A removable cover closes the back of a small drone's fuselage and carries its fin. x runs forward from the propeller, z up from the ground.

The cover continues the body's skin from x = 127 to 282. The crown is at z = 193 at x = 150 and z = 217 at x = 282. The opening is ±50 mm wide at x = 127 and ±70 from x = 172 on, its four corners rounded to a radius of 16 mm, with a ledge 10 mm wide, 2.3 mm under the skin. M2.5 threads, in brass inserts that stand 0.2 mm proud of the ledge, wait at x = 276 (y = 0 and ±48), x = 198 (y = ±65) and x = 132 (y = ±28).

The fin has a tongue 4 mm thick from x = 146 to 212, reaching down to z = 179, with M3 cross holes at x = 158 and 200, z = 185. Air pushes the fin sideways with 8 N at about x = 85, z = 215. The fin must be replaceable. 60 a year, for outdoor use.

The fin's push acts 94 mm behind the middle of its tongue, so it twists the cover with 8 x 94 = 750 N mm. Over the tongue's 66 mm that is a pair of forces of about 11 N. The push also acts 30 mm above the tongue's screws, so it tips the fin with 8 x 30 = 240 N mm. These loads are small, but a thin skin would still let the fin wag.

So the tongue sits in a socket with 2 mm cheeks and 0.2 mm of room on each side, and two M3 screws cross it. A rib 1.2 mm thick and 10 mm deep stands at each end of the socket and leads the twist and the tipping out toward the screwed rim. Even if one rib took all the tipping, half to each side, its section of 1.2 x 10² / 6 = 20 mm³ would see only 120 / 20 = 6 N/mm², and PA12 bears over 40.

The rim is 2 mm thick and about 11 mm wide, to rest on the seven inserts, 0.2 mm above the ledge, and take the seven countersunk heads. Between rim and socket the skin is 0.8 mm. A gap of 0.3 mm runs along the sides and the rear edge.

Curved skin, socket and ribs come out together in sintered PA12, printed crown up, without tooling.

The model, in CadQuery:

```python
"""Rear cover."""

import math
import cadquery as cq

HULL = [  # x, half width, keel, widest line, crown, fullness above and below (2 is an ellipse)
    (44, 34, 72, 106, 140, 2, 2),
    (62, 38, 72, 110, 149, 2, 2),
    (86, 49, 74, 122, 166, 2.4, 1.9),
    (115, 69, 76, 140, 183, 3, 1.8),
    (150, 82, 79, 152, 193, 3.4, 1.8),
    (200, 87, 82, 158, 203, 3.5, 1.8),
    (282, 89, 87, 160, 217, 3.3, 1.8),
    (400, 89, 93, 161, 229, 2.7, 1.8),
    (490, 86, 98, 161, 230, 2.4, 1.8),
    (574, 79, 101, 159, 224, 2.3, 1.8),
    (694, 66, 103, 154, 208, 2.2, 1.9),
    (780, 54, 103, 148, 194, 2.1, 2),
    (858, 41, 103, 141, 179, 2, 2),
    (930, 26, 105, 131, 157, 2, 2),
    (970, 14, 110, 124, 138, 2, 2),
    (1000, 4, 115, 119, 123, 2, 2),
]
TAIL_SEAM = 115
REAR_SEAM = 282
SKIN = 0.8
RIM = 2
LAP = 11
FIT = 0.3
SCREW_BACK, SINK = 6, 0.1  # a seam's screws from its edge; their heads under the skin
GAP, GLUE = 0.3, 0.2  # round the cover; on each side of the fin's tongue, which is screwed, not glued
HATCH_Z = 169
REAR_COVER = [(127, 50), (172, 70), (300, 70)]  # half outline
LEDGE = 10
SEAM = (0.7, 0.3)
COVER_SEAM_Y = 36
COVER_PLATE = (257, 281, 41, 64, 0.4)  # round the rear cover's left front screw; from, to, inner and outer y, thick
TONGUE, TONGUE_Z, FIN_SCREWS, CHEEK = (146, 212, 4), 179, ((158, 185), (200, 185)), 2
HIGH = 290


def polar(r, angle):
    return r * math.cos(math.radians(angle)), r * math.sin(math.radians(angle))


def mix(a, b, share):
    return a + (b - a) * share


def block(x0, x1, y0, y1, z0, z1):
    return cq.Workplane("XY", origin=(x0, y0, z0)).box(x1 - x0, y1 - y0, z1 - z0, centered=False)


def hull_slope(k):
    a, b, c = HULL[max(k - 1, 0)], HULL[k], HULL[min(k + 1, len(HULL) - 1)]
    if a is b or b is c:
        return [(v - u) / (c[0] - a[0]) for u, v in zip(a, c)]
    h, g = b[0] - a[0], c[0] - b[0]
    return [((v - u) / h * g + (w - v) / g * h) / (h + g) for u, v, w in zip(a, b, c)]


def hull_row(x):
    """The row at x, on smooth curves through the listed ones."""
    k = min(max(sum(r[0] <= x for r in HULL) - 1, 0), len(HULL) - 2)
    h = HULL[k + 1][0] - HULL[k][0]
    t = (x - HULL[k][0]) / h
    return [(1 + 2 * t) * (1 - t) ** 2 * a + t * (1 - t) ** 2 * h * p + t * t * (3 - 2 * t) * b + t * t * (t - 1) * h * q
            for a, b, p, q in zip(HULL[k], HULL[k + 1], hull_slope(k), hull_slope(k + 1))]


def skin_point(x, angle):
    """Angles run from the left side (0) over the crown (90) to the right side (180)."""
    _, half, keel, mid, crown, above, below = hull_row(x)
    c, s = polar(1, angle)
    n, high = (above, crown - mid) if s > 0 else (below, mid - keel)
    r = (abs(c) ** n + abs(s) ** n) ** (-1 / n)
    return cq.Vector(x, half * r * c, mid + high * r * s)


def skin_normal(x, angle):
    return (skin_point(x, angle + 1) - skin_point(x, angle - 1)).cross(skin_point(x + 1, angle) - skin_point(x - 1, angle)).normalized()


def hull_point(x, angle, depth):
    n = skin_normal(x, angle)
    return skin_point(x, angle) - cq.Vector(0, n.y, n.z) * (depth / (n.y ** 2 + n.z ** 2))


def hull_wire(x, depth):
    left = [hull_point(x, 90 - 10 * k, depth) for k in range(19)]
    right = [cq.Vector(p.x, -p.y, p.z) for p in reversed(left)]
    top, keel = cq.Vector(0, (left[1] - left[0]).Length, 0), cq.Vector(0, -(left[-1] - left[-2]).Length, 0)
    return cq.Wire.assembleEdges([
        cq.Edge.makeSpline(points, tangents=ways, parameters=list(range(19)), scale=False)
        for points, ways in ((left, [top, keel]), (right, [keel, top]))
    ])


def hull(x0, x1, depth=0):
    """The body that lies `depth` under the skin, between two stations."""
    steps = max(round((x1 - x0) / (12 if x0 < 200 or x1 > 900 else 30)), 2)
    return cq.Workplane(obj=cq.Solid.makeLoft([hull_wire(mix(x0, x1, k / steps), depth) for k in range(steps + 1)]))


def seat(x, angle):
    """A place on the skin, with z pointing out of it."""
    n = skin_normal(x, angle)
    return cq.Location(cq.Plane(skin_point(x, angle), cq.Vector(1, 0, 0) - n * n.x, n))


def angle_where(test, low, high):
    for _ in range(30):
        middle = (low + high) / 2
        low, high = (low, middle) if test(middle) else (middle, high)
    return low


def seat_above(x, y):
    return seat(x, angle_where(lambda a: skin_point(x, a).y < y, 0, 180))


COVER_FRONT_SEATS = [seat_above(REAR_SEAM - SCREW_BACK, y) for y in (-48, 0, 48)]
REAR_COVER_SEATS = [seat_above(x, s * y) for s in (1, -1) for x, y in ((198, REAR_COVER[1][1] - 5), (REAR_COVER[0][0] + 5, 28))]
HEADS = {2: 4.5, 2.5: 5.6, 3: 6.7, 4: 9}  # ISO 10642
CLEARANCES = {2: 2.4, 2.5: 2.9, 3: 3.4, 4: 4.5}  # ISO 273, medium


def countersink(d, depth=2.4):
    """The room for a screw and its head, with the skin at z = 0."""
    hole, head = CLEARANCES[d] / 2, HEADS[d] / 2
    return (
        cq.Workplane("XZ")
        .polyline([
            (0, depth - SINK),
            (head, depth - SINK),
            (head, -SINK),
            (hole, hole - head - SINK),
            (hole, -depth - SINK),
            (0, -depth - SINK),
        ])
        .close()
        .revolve(360, (0, 0, 0), (0, 1, 0))
    )


def stringer(x0, x1, y, z0, z1, high):
    return block(x0, x1, y - 0.8, y + 0.8, z0, z1).cut(hull(x0 - 1, x1 + 1, high))


def rear_cover_prism(inset):
    return (
        cq.Workplane("XY", origin=(0, 0, HATCH_Z))
        .polyline([(x, -y) for x, y in REAR_COVER] + REAR_COVER[::-1])
        .close()
        .offset2D(-inset)
        .extrude(80)
        .edges("|Z and (not >X)")
        .fillet(16 - inset)
    )


def back_seam(x0, x1, y):
    return block(x0, x1, y - SEAM[0] / 2, y + SEAM[0] / 2, HATCH_Z, HIGH).cut(hull(x0 - 1, x1 + 1, SEAM[1]))


inside = hull(TAIL_SEAM, REAR_SEAM + 2, RIM).union(
    hull(TAIL_SEAM, REAR_SEAM - LAP - 1, SKIN).intersect(rear_cover_prism(LEDGE + 1))
)
half = TONGUE[2] / 2 + GLUE + CHEEK
inside = inside.cut(block(TONGUE[0] - CHEEK, TONGUE[1] + CHEEK, -half, half, TONGUE_Z, HIGH))  # the fin's socket
for x in (TONGUE[0] - 1.6, TONGUE[1] + 0.4):  # cross ribs lead the fin's moment to the rim
    rib = block(x, x + 1.2, -70, 70, HATCH_Z, HIGH).intersect(rear_cover_prism(LEDGE + 0.5))
    inside = inside.cut(rib.cut(hull(x - 2, x + 3, 10)))
for y in (COVER_SEAM_Y, -COVER_SEAM_Y):
    inside = inside.cut(stringer(TONGUE[0], REAR_SEAM - LAP, y, HATCH_Z, HIGH, SKIN + 2 * SEAM[1]))

cover = hull(TAIL_SEAM, REAR_SEAM).intersect(rear_cover_prism(GAP)).cut(inside)
for y in (COVER_SEAM_Y, -COVER_SEAM_Y):
    cover = cover.cut(back_seam(TONGUE[0] + 3, REAR_SEAM - LAP - 3, y))

plate = (
    block(*COVER_PLATE[:4], HATCH_Z, HIGH)
    .intersect(hull(COVER_PLATE[0] - 2, COVER_PLATE[1] + 2, -COVER_PLATE[4]))
    .cut(hull(COVER_PLATE[0] - 3, COVER_PLATE[1] + 3, SKIN / 2))
)
cover = (
    cover.union(plate)
    .cut(block(TONGUE[0] - FIT, TONGUE[1] + FIT, CHEEK - half, half - CHEEK, TONGUE_Z - 1, HIGH))
    .cut(cq.Workplane("XZ", origin=(0, 6, 0)).pushPoints(FIN_SCREWS).circle(CLEARANCES[3] / 2).extrude(12))
)

screw = countersink(2.5).val()
for place in COVER_FRONT_SEATS + REAR_COVER_SEATS:
    cover = cover.cut(cq.Workplane(obj=screw.moved(place)))

result = cover
```
